A ring is wanted that clamps the lower bearing of a spin coater's spindle and carries the encoder. Take the bearing's lower face as zero and measure down, in mm.

The bearing is a 6001, 28 outside; only its outer ring may be touched. Its 28 bore in the end shield runs on down to a flat face at 4, which has three M3 threads, 8 deep, evenly spaced at radius 19. Under the inner ring turns a circlip, 1 thick, that sweeps a circle of 19. The shaft is 12 thick down to 5, then 10 down to its end at 28.

The encoder head needs a flat face below, with two fixing points at radius 16, opposite each other, on a line square to the radius through one of the three threads; its ears are 3 thick. Its hub grips the 10 shaft from 1 to 17 below that face. All this sits in a 52 bore.

A hand and a spring push the shaft down with 200 N, which this ring must hold. It is dry there. Make 200 a year.

The spigot is 4.2 mm high where the end shield leaves 4 mm, so it reaches the bearing before the flange closes. The 0.2 mm gap is there so that the screws clamp the ring and not the shield. A 6001 may be up to 0.12 mm narrower than its 8 mm, and a spigot of 4.1 mm would then stop 0.02 mm short of it; 4.2 mm leaves 0.08 mm for the turning tolerances.

The spigot measures 27.95 mm outside and 25 mm inside, so it touches the outer ring only. The 200 N on that 123 mm² gives 1.6 MPa. The 25 mm recess also gives the turning circlip 3 mm all round.

Below it the flange is 48 mm across and 6 mm thick, with a 13 mm bore that clears the 10 mm shaft by 1.5 mm a side. Its lower face lies 10.2 mm under the bearing, which puts the encoder's hub from 11.2 to 27.2 mm, wholly on the 10 mm shaft.

Three M3 screws sit in wells 3 mm deep. The encoder's two M3 threads go through; an M3 x 8 screw uses 5 of the 6 mm and stays clear of the shield.

The ring is turned from 6061-T6 bar, drilled on the mill and anodised.

The part in FreeCAD (millimetres):

```python
"""Bearing retainer. Its spigot nips the lower bearing's outer ring against the end shield's shoulder; it carries the encoder.

The part's z = 0 is the flange's upper face, 4.2 below the bearing's lower face, and z runs up.
LOWER_BEARING_Z, SHIELD_Z and RETAINER_Z count from the spindle's mounting face, 84 above the bearing's lower face."""

from math import cos, radians, sin
import FreeCAD as App
import Part
from FreeCAD import Vector

CLEAR = {3: 3.4, 4: 4.5, 5: 5.5, 6: 6.6, 8: 9}
HOUSING_L = 70
LOWER_BEARING, LOWER_BEARING_Z = (12, 28, 8), -84
SHIELD_T = 12
SHIELD_BOSS_H = 6
SHIELD_Z = -HOUSING_L - SHIELD_T
RETAINER_WELL = (6.2, 3)
RETAINER_D, RETAINER_T, RETAINER_BORE, RETAINER_BOLT_R, RETAINER_NIP, CIRCLIP_ROOM = 48, 6, 13, 19, 0.2, (25, 1)  # the nip allows for a bearing 0.12 narrower
RETAINER_Z = SHIELD_Z - SHIELD_BOSS_H - RETAINER_NIP
RETAINER_SPIGOT_H = LOWER_BEARING_Z - RETAINER_Z
ENCODER_BOLT_R = 16


def circle_of(radius, count, start=0):
    return [(radius * cos(radians(start + 360 * i / count)), radius * sin(radians(start + 360 * i / count))) for i in range(count)]


RETAINER_SCREWS, ENCODER_SCREWS = circle_of(RETAINER_BOLT_R, 3, 90), circle_of(ENCODER_BOLT_R, 2)


def bore(points, z, d, depth):
    """Flat-bottomed holes."""
    return [Part.makeCylinder(d / 2, depth, Vector(x, y, z - depth)) for x, y in points]


inner, room, spigot, rim = RETAINER_BORE / 2, CIRCLIP_ROOM[0] / 2, LOWER_BEARING[1] / 2 - 0.025, RETAINER_D / 2
top, floor = RETAINER_SPIGOT_H, -CIRCLIP_ROOM[1]

retainer = Part.makeCylinder(rim, RETAINER_T, Vector(0, 0, -RETAINER_T))
retainer = retainer.fuse(Part.makeCylinder(spigot, top))
retainer = retainer.cut(Part.makeCylinder(room, top - floor, Vector(0, 0, floor)))
retainer = retainer.cut(Part.makeCylinder(inner, RETAINER_T + top, Vector(0, 0, -RETAINER_T)))

retainer = retainer.cut(bore(RETAINER_SCREWS, 0, CLEAR[3], RETAINER_T))
retainer = retainer.cut(bore(RETAINER_SCREWS, RETAINER_WELL[1] - RETAINER_T, *RETAINER_WELL))
retainer = retainer.cut(bore(ENCODER_SCREWS, 0, 3, RETAINER_T))  # M3 through

result = retainer.removeSplitter()
Part.show(result)
```
